A bracket joins a robot's hand to the servo that rolls it.

- Datum: the crossing of the wrist's two axes; x toward the fingers, y along the roll axis.
- Servo horn: face at y = -33, looking away from the datum. It has a 6 mm pilot and four M2.5 threads, 5 mm deep, on a 14 mm circle, at 45° to x.
- Hand: its metal core has a flat face at x = 50, a 20 mm bore, and four M3 threads, 7 mm deep, on a 30 mm circle, at 45° to y.
- Roll travel: -88° to 42°; pitch travel: ±32°. At the far end of roll the hand stands beside the forearm, whose soft cover reaches 38.5 mm from the roll axis.
- Load: up to 5 N m from either wrist servo.
- The hand must come off with ordinary keys.
- Yearly need: 1,000.

The two faces stand at right angles, so the bracket is an L with both limbs 5 mm thick.

The hand plate lies between x = 45 and 50. Rolled to -88° without pitch, its inner face still stands more than 5 mm outside the forearm's cover. With pitch as well the servo limb can dent that cover, so the controller must keep out of those corners. A spigot 19.7 mm across and 2 mm high centres the hand, and four M3 screws enter from the wrist side, their heads sunk 2 mm.

The servo limb is 38 mm wide. It is weakest across two screw wells, where 27.6 mm of full thickness remains: 5,000 / (27.6 × 5² / 6) = 43 MPa. That is low for 7075-T6 and leaves room for knocks in a fall. The wells leave 2 mm under the M2.5 heads.

I mill it from a block. A folded sheet would need a bend radius in the corner and a separate spigot.

The model, in FreeCAD:

```python
"""Hand yoke."""

import math
import FreeCAD as App
import Part
from FreeCAD import Vector

HAND_FACE = 50
CLEARANCE = {2: 2.2, 2.5: 2.9, 3: 3.4, 4: 4.5, 5: 5.5}
COUNTERBORE = {2.5: 5.2, 3: 6.2, 4: 8.2, 5: 9.2}
LEAD_IN = 0.4
PILOT_HEIGHT = 2
SERVO_PILOT = 6
SERVO_HORN_R = 7
SERVO_ANGLES = (45, 135, 225, 315)
ROLL_FACE = 33
HAND_YOKE_T, HAND_YOKE_HALF, HAND_PLATE_R, HAND_SCREW_R, HAND_PILOT = 5, 19, 26, 15, 20
X, Y = Vector(1, 0, 0), Vector(0, 1, 0)


def polar(r, angle):
    return r * math.cos(math.radians(angle)), r * math.sin(math.radians(angle))


def slab(points, arc_middle, direction):
    """Extrudes an outline of straight runs through the points, closed by an arc."""
    edges = [Part.makeLine(a, b) for a, b in zip(points, points[1:])]
    edges.append(Part.Arc(points[-1], arc_middle, points[0]).toShape())
    return Part.Face(Part.Wire(edges)).extrude(direction)


def rounds(spots, axis, d, z0, z1):
    """A cylinder from z0 to z1 along the axis at each place."""
    return [Part.makeCylinder(d / 2, z1 - z0, spot + axis * z0, axis) for spot in spots]


HORN_SPOTS = []
HAND_SPOTS = []
for angle in SERVO_ANGLES:
    x, z = polar(SERVO_HORN_R, angle)
    HORN_SPOTS.append(Vector(x, -ROLL_FACE, z))
    y, z = polar(HAND_SCREW_R, angle)
    HAND_SPOTS.append(Vector(HAND_FACE, y, z))

outer, root, half = -ROLL_FACE - HAND_YOKE_T, HAND_FACE - HAND_YOKE_T, HAND_YOKE_HALF

# hand plate, its sides tangent to the round
touch = math.atan2(half, -ROLL_FACE) - math.acos(HAND_PLATE_R / math.hypot(ROLL_FACE, half))
ty, tz = HAND_PLATE_R * math.cos(touch), HAND_PLATE_R * math.sin(touch)
hand_plate = slab(
    [
        Vector(root, ty, tz),
        Vector(root, -ROLL_FACE, half),
        Vector(root, outer, half),
        Vector(root, outer, -half),
        Vector(root, -ROLL_FACE, -half),
        Vector(root, ty, -tz),
    ],
    Vector(root, HAND_PLATE_R, 0),
    X * HAND_YOKE_T,
)

# servo plate
servo_plate = slab(
    [
        Vector(0, outer, half),
        Vector(root, outer, half),
        Vector(root, outer, -half),
        Vector(0, outer, -half),
    ],
    Vector(-half, outer, 0),
    Y * HAND_YOKE_T,
)

pilot = rounds([Vector(0, 0, 0)], X, HAND_PILOT - 0.3, HAND_FACE, HAND_FACE + PILOT_HEIGHT)
yoke = hand_plate.multiFuse([servo_plate] + pilot).removeSplitter()

# servo horn mount: a fitted bore with its lead-in, and the screws
grip = 2
down = Vector(0, -1, 0)
cuts = rounds([Vector(0, -ROLL_FACE, 0)], down, SERVO_PILOT, 0, HAND_YOKE_T)
cuts.append(
    Part.makeCone(SERVO_PILOT / 2, SERVO_PILOT / 2 + LEAD_IN, LEAD_IN, Vector(0, -ROLL_FACE - LEAD_IN, 0), Y)
)
cuts += rounds(HORN_SPOTS, down, CLEARANCE[2.5], 0, grip)
cuts += rounds(HORN_SPOTS, down, COUNTERBORE[2.5], grip, HAND_YOKE_T)

# hand screws
back = Vector(-1, 0, 0)
cuts += rounds(HAND_SPOTS, back, CLEARANCE[3], 0, HAND_YOKE_T)
cuts += rounds(HAND_SPOTS, back, COUNTERBORE[3], HAND_YOKE_T - 2, HAND_YOKE_T)

for tool in cuts:
    yoke = yoke.cut(tool)

result = yoke.removeSplitter()
Part.show(result)
```
